Two camera boxes look down at the soil from each folding wing of a weeding machine. This beam carries both boxes across the wing.

- It spans the gap between two steel frame beams, 127 mm high, whose facing sides are 1,888.4 mm apart. Its top is level with theirs.
- Datum: the middle of that span. Each box is held by two M6 screws from below, at -583 and -287 mm, and at 457 and 753 mm.
- A box weighs about 5 kg, and its centre lies 63 mm in front of the screws.
- The cameras must keep their aim: sag at rest under 1 mm.
- The wing stands upright on the road and meets bumps of 3 g.
- The boxes are removed with hand tools while the beam stays in place.
- Wet, dusty surroundings; 500 a year.

Stiffness matters here, not strength. I use a 50.8 mm square S355 tube with a 4 mm wall. Even with its ends free to tilt, two 5 kg boxes and its own weight bend it about 0.3 mm; welded ends reduce that. A closed section also resists the twist from boxes that hang 63 mm forward of their screws.

The tube is sawn square to 1,888.4 mm and drilled, with no brackets added. Each screw position has a 6.6 mm hole in the top wall and a 12 mm hole in the bottom wall. The screw's head passes up through the lower hole and bears inside on the upper wall. A short M6 x 16 screw is enough, and tightening it cannot crush the tube.

The hole pattern is offset 85 mm from the beam's middle, as the boxes' positions ask.

The model, in FreeCAD:

```python
"""Wing camera beam."""

import FreeCAD as App
import Part
from FreeCAD import Vector

WING_BEAM = (50.8, 127, 5)
TUBE_51 = (50.8, 50.8, 4)
CLEAR = {3: 3.4, 4: 4.5, 5: 5.5, 6: 6.6, 8: 9, 10: 11, 12: 13.5, 14: 15.5, 16: 17}  # clearance holes by thread
NOZZLES, NOZZLE_PITCH = 52, 40
MODULE = NOZZLES * NOZZLE_PITCH
WING_IN = 1000
WING_OUT = 2990
WING_MID = (WING_IN + WING_OUT) / 2
CAMERA_X = MODULE / 4
BOX_BOLT = (148, 63)
Z = Vector(0, 0, 1)


def rounded_bar(w, h, r, length):
    """A bar along x, centred on the origin, with its long edges rounded."""
    bar = Part.makeBox(length, w, h, Vector(-length / 2, -w / 2, -h / 2))
    return bar.makeFillet(r, [e for e in bar.Edges if e.BoundBox.XLength > length / 2])


def hollow(size, length):
    """A hollow section along x, centred on the origin."""
    w, h, wall = size
    outer = rounded_bar(w, h, 1.5 * wall, length)
    return outer.cut(rounded_bar(w - 2 * wall, h - 2 * wall, 0.5 * wall, length))


def holes(shape, d, way, depth, points):
    """Plain holes from each point along way; none is tapped."""
    return shape.cut([Part.makeCylinder(d / 2, depth + 1, Vector(*p) - way, way) for p in points])


inside = WING_OUT - WING_BEAM[0] - WING_MID
offset = MODULE - WING_MID

beam = hollow(TUBE_51, 2 * inside)
for d, side in ((CLEAR[6], 1), (12, -1)):  # the screws' heads pass the lower wall
    points = [(offset + a * CAMERA_X + b * BOX_BOLT[0], 0, side * TUBE_51[1] / 2) for a in (-1, 1) for b in (-1, 1)]
    beam = holes(beam, d, Vector(0, 0, -side), 5, points)

result = beam
Part.show(result)
```
